One shaft carries everything that turns in a 3,000 rpm servo motor: 600 N radial 20 mm ahead of the mounting face, 200 N axial and 16 Nm. From that face, rearward positive, it has:

- the customer's 19 k6 x 40 end, with a 6 x 6 x 32 key and an M6 thread
- a pressed collar, 19.985 mm bore, from 0 to 7.8
- a 20 mm bearing from 9 to 23, with a 1.2 mm circlip ahead of it
- a brake hub, 25 mm bore, from 39 to 62, with an 8 x 7 x 18 key and a 0.5 mm shim and circlip ahead of it
- a rotor core with end rings, 25 mm, from 77 to 162, with an 8 x 7 x 70 key
- a 17 mm bearing from 170 to 182
- a resolver rotor, 12 mm bore, from 188 to 204, with a 4 x 4 x 10 key, washer and M10 x 0.75 nut

Brake, front bearing and collar go on from the front, the rotor core and all behind it from the rear. Magnets and resolver must be in step. Yearly: 5,000.

Parts arrive from both ends, so the diameters rise from each end to one 30 mm collar, from 62 to 77 mm. The brake hub stops against its front and the rotor against its rear.

- C45, turned against a tailstock, with the seats ground between centres. Undercuts 1.3 mm wide let the wheel run out at the seats' shoulders.
- The undercut behind the front bearing is the most loaded notch: 600 N × 36 mm × 154/160 = 20.8 Nm on a 19.4 mm root gives 29 MPa of bending, and 16 Nm adds 11 MPa of shear. Even with a notch factor of 3 that is low for C45.
- The bearing seats are 0.005 mm over size for a light press. The brake's seat is 0.02 under, so the hub slides on.
- All four keyways lie in one line. They are milled without turning the shaft, and they set the resolver to the magnets.
- The 20 mm seat begins 0.5 mm behind the mounting face, so the collar's face stands proud and takes the customer's hub.

CAD program (build123d, mm):

```python
"""Shaft. The origin lies in the mounting face; the keyways look along Y."""

import math
from build123d import *

FLANGE_T = 10
FRONT_BEARING = (20, 47, 14, 28.6)  # 6204: bore, outside, width, inner ring
FRONT_BEARING_AT = 9
LEAD = 0.5  # lead-in chamfer
HOUSING_L = 160
SHEET_T = 0.5
SHEETS = 150
CORE_AT = 82
CORE_L = SHEETS * SHEET_T
BALANCE_T = 5
PLATE_T = 6
PLATE_PILOT_L = 2
BRAKE_L = 31
BRAKE_HUB_FROM = 8
BRAKE_CLIP, BEARING_CLIP = (23.9, 3), (19, 2.6)  # DIN 471 25 x 1.2 and 20 x 1.2: groove, width at the back
CIRCLIP_T, CIRCLIP_GROOVE_W = 1.2, 1.3
BRAKE_SHIM = (25, 35, 0.5)  # DIN 988, under the circlip, picked as it goes on to take up the hub's play
PLATE_AT = FRONT_BEARING_AT + FRONT_BEARING[2] + PLATE_PILOT_L
BRAKE_AT = PLATE_AT + PLATE_T
REAR_BEARING = (17, 40, 12, 24.4)  # 6203
WAVE_ROOM = 2
SHIELD_WALL_T = 4
RESOLVER_L = 16
SHIELD_AT = FLANGE_T + HOUSING_L
SHIELD_POCKET = REAR_BEARING[2] + WAVE_ROOM
SHIELD_SEAT = SHIELD_POCKET + SHIELD_WALL_T
RESOLVER_AT = SHIELD_AT + SHIELD_SEAT
SHAFT_D = 19
SHAFT_L = 40
KEY = (6, 6, 32, 3.5, 2.8)
BRAKE_KEY, CORE_KEY, RESOLVER_KEY = (8, 7, 18, 4, 3.3), (8, 7, 70, 4, 3.3), (4, 4, 10, 2.5, 1.8)
KEY_PRESS = 0.02  # P9
END_THREAD, END_TAP, END_THREAD_L, END_HOLE_L, END_CONE_D = 6, 5, 16, 21, 8  # DIN 332 D
SEAT_D = 25
SHOULDER_D = 30
REAR_SHOULDER_D = 21
TAIL_D = 12
NUT_THREAD = 10
NUT_T = 5
K_FIT, SLIP, UNDERCUT_W, UNDERCUT_DEPTH, THREAD_RELIEF_D, TAIL_CONE_D = 0.005, 0.02, 1.3, 0.3, 8.8, 4
COLLAR_PROUD = 0.5
TIP_AT, COLLAR_L = -SHAFT_L, FRONT_BEARING_AT - CIRCLIP_T
HUB_AT, SHOULDER_AT = BRAKE_AT + BRAKE_HUB_FROM, BRAKE_AT + BRAKE_L
CIRCLIP_AT = HUB_AT - BRAKE_SHIM[2] - CIRCLIP_T
THREAD_AT = RESOLVER_AT + RESOLVER_L - 2
TAIL_AT = RESOLVER_AT + RESOLVER_L + NUT_T + 1.5
FRONT_SEATS = [(SHAFT_D + K_FIT, TIP_AT, COLLAR_PROUD), (FRONT_BEARING[0] + K_FIT, COLLAR_PROUD, FRONT_BEARING_AT + FRONT_BEARING[2]),
               (SEAT_D - SLIP, FRONT_BEARING_AT + FRONT_BEARING[2], SHOULDER_AT)]
REAR_SEATS = [(SEAT_D, CORE_AT - BALANCE_T, CORE_AT + CORE_L + BALANCE_T + 2), (REAR_SHOULDER_D, CORE_AT + CORE_L + BALANCE_T + 2, SHIELD_AT),
              (REAR_BEARING[0] + K_FIT, SHIELD_AT, RESOLVER_AT), (TAIL_D - SLIP, RESOLVER_AT, THREAD_AT), (NUT_THREAD, THREAD_AT, TAIL_AT)]
SHAFT_SEATS = [*FRONT_SEATS, (SHOULDER_D, FRONT_SEATS[-1][2], REAR_SEATS[0][1]), *REAR_SEATS]
FRONT_GROOVES = [*[(round(d) - 2 * UNDERCUT_DEPTH, end - UNDERCUT_W, UNDERCUT_W) for d, _, end in FRONT_SEATS],
                 (BEARING_CLIP[0], COLLAR_L, CIRCLIP_GROOVE_W), (BRAKE_CLIP[0], CIRCLIP_AT, CIRCLIP_GROOVE_W)]
REAR_GROOVES = [*[(round(d) - 2 * UNDERCUT_DEPTH, start, UNDERCUT_W) for d, start, _ in REAR_SEATS[:-1]], (THREAD_RELIEF_D, THREAD_AT, UNDERCUT_W)]
KEYWAYS = {"output": (KEY, SHAFT_D, TIP_AT + SHAFT_L / 2), "brake": (BRAKE_KEY, SEAT_D, (HUB_AT + SHOULDER_AT) / 2),
           "core": (CORE_KEY, SEAT_D, CORE_AT + CORE_L / 2), "resolver": (RESOLVER_KEY, TAIL_D, RESOLVER_AT + RESOLVER_L / 2)}


def slope(height, angle):
    return height * math.tan(math.radians(angle))


def profile(points, plane=Plane.XZ):
    """A closed outline; a third number rounds that corner."""
    with BuildSketch(plane) as sketch:
        with BuildLine():
            Polyline(*[p[:2] for p in points], close=True)
        make_face()
        for x, y, radius in (p for p in points if len(p) > 2):
            fillet(sketch.vertices().sort_by_distance((x, y, 0))[0], radius)
    return sketch.sketch


def ring(bore_d, d, z=0.0):
    with BuildSketch(Plane.XY.offset(z)) as sketch:
        Circle(d / 2)
        Circle(bore_d / 2, mode=Mode.SUBTRACT)
    return sketch.sketch


def shaft_contour(seats):
    """The seats' outline from front to rear, with a chamfer on each outer corner."""
    points = []
    for k, (d, start, end) in enumerate(SHAFT_SEATS):
        r = d / 2
        before = SHAFT_SEATS[k - 1][0] / 2 if k else 0
        after = SHAFT_SEATS[k + 1][0] / 2 if k + 1 < len(SHAFT_SEATS) else 0
        front, rear = (min(LEAD if other else 0.8, 0.6 * (r - other)) for other in (before, after))
        if (d, start, end) in seats:
            points += [(r - front, start), (r, start + front)] if before < r else [(r, start)]
            points += [(r, end - rear), (r - rear, end)] if after < r else [(r, end)]
    return points


cone = (END_CONE_D - END_THREAD) / 2 / math.tan(math.radians(30))
with BuildPart() as shaft:
    revolve(profile([(0, TIP_AT + END_HOLE_L + slope(END_TAP / 2, 20)), (END_TAP / 2, TIP_AT + END_HOLE_L), (END_TAP / 2, TIP_AT + END_THREAD_L),
                     (END_THREAD / 2, TIP_AT + END_THREAD_L), (END_THREAD / 2, TIP_AT + cone), (END_CONE_D / 2, TIP_AT), *shaft_contour(SHAFT_SEATS),
                     (TAIL_CONE_D / 2, TAIL_AT), (0, TAIL_AT - slope(TAIL_CONE_D / 2, 60))]), Axis.Z)
    for root_d, start, width in FRONT_GROOVES + REAR_GROOVES:
        extrude(ring(root_d, SHOULDER_D, start), width, mode=Mode.SUBTRACT)
    for (width, height, length, depth, _), d, at in KEYWAYS.values():
        with BuildSketch(Plane((0, d / 2 - depth, at), (0, 0, 1), (0, 1, 0))):
            SlotCenterToCenter(length - width, width - KEY_PRESS)
        extrude(amount=height, mode=Mode.SUBTRACT)

result = shaft.part
```
